A robot arm stands at the rear end of a table. Two beams run front to back and carry it; design one of them. Distances are from its front end.
- It rests on two legs, 80 x 80 mm, at 0 to 80 and 881 to 961 mm.
- Two cross rails, 40 mm wide, lie on top, centred at 695 and 885 mm. When the arm brakes hard, one lifts and the other presses with 1.0 kN each, either way round.
- Three cross members, 80 x 80 mm, butt against its inner face, centred at 40, 635 and 921 mm.
- The beam may give at most 0.1 mm at the 695 mm rail, since the arm's tip magnifies it.
- It may be up to 100 mm high.
- Users must be able to fix things to it anywhere, without drilling.
- Dry indoor use; 3,000 a year.

Stiffness decides this, and fixing without drilling points to slotted profile. I take standard 80 x 80 in 6063-T6, sawn to 961 mm so that it ends flush with both legs, and anodised.

The rail at 695 mm is 655 mm from the front leg's middle and 226 from the rear one's. So 1.0 kN bends the beam with 1,000 x 655 x 226 / 881 = 168 N m. The section has about 1.6 million mm⁴, which gives 4 MPa and 0.07 mm. A 40 x 40 profile of the same kind has about 0.14 million and would give more than 0.8 mm.

Each side has two slots, 8.2 mm wide at 40 mm pitch. Legs, rails and members all hold on by brackets and slot nuts, so the beam needs no hole at all. Four 6.8 mm cores run through it; an end cap's pegs fit them.

The part in CadQuery (millimetres):

```python
"""Side beam."""

import cadquery as cq

STAND_FRONT = -775
STAND_REAR = 186
BEAM = 80
RAIL = 40
SLOT_40 = (4, 20, 6.5, 12.5)
SLOT_OPEN = 8.2
CORE_HOLE = 6.8


def turned(x, y, k):
    """A point after k quarter turns, anticlockwise."""
    return ((x, y), (-y, x), (-x, -y), (y, -x))[k]


def slotted(w, h, cell, slot):
    """A profile's outline, anticlockwise."""
    lip, wide, step, deep = slot
    half = [(SLOT_OPEN / 2, 0), (SLOT_OPEN / 2, lip), (wide / 2, lip), (wide / 2, step), (wide / 2 - deep + step, deep)]
    notch = [(-u, v) for u, v in half] + half[::-1]
    points = []
    for k, (along, out) in enumerate(((w, h), (h, w)) * 2):
        edge = [(1.5 - along / 2, 0)]
        for i in range(along // cell):
            edge += [((i + 0.5) * cell - along / 2 + u, v) for u, v in notch]
        edge.append((along / 2 - 1.5, 0))
        points += [turned(u, v - out / 2, k) for u, v in edge]
    return points


BEAM_VOID = [
    turned(x, y, k)
    for k in range(4)
    for x, y in ((36.5, 6.5), (32, 6.5), (25.5, 13), (13, 13), (13, 25.5), (6.5, 32), (6.5, 36.5))
]
length = STAND_REAR - STAND_FRONT

result = (
    cq.Workplane("XY")
    .polyline(slotted(BEAM, BEAM, RAIL, SLOT_40)).close()
    .polyline(BEAM_VOID).close()
    .rarray(RAIL, RAIL, BEAM // RAIL, BEAM // RAIL)
    .circle(CORE_HOLE / 2)
    .extrude(length)
)
```
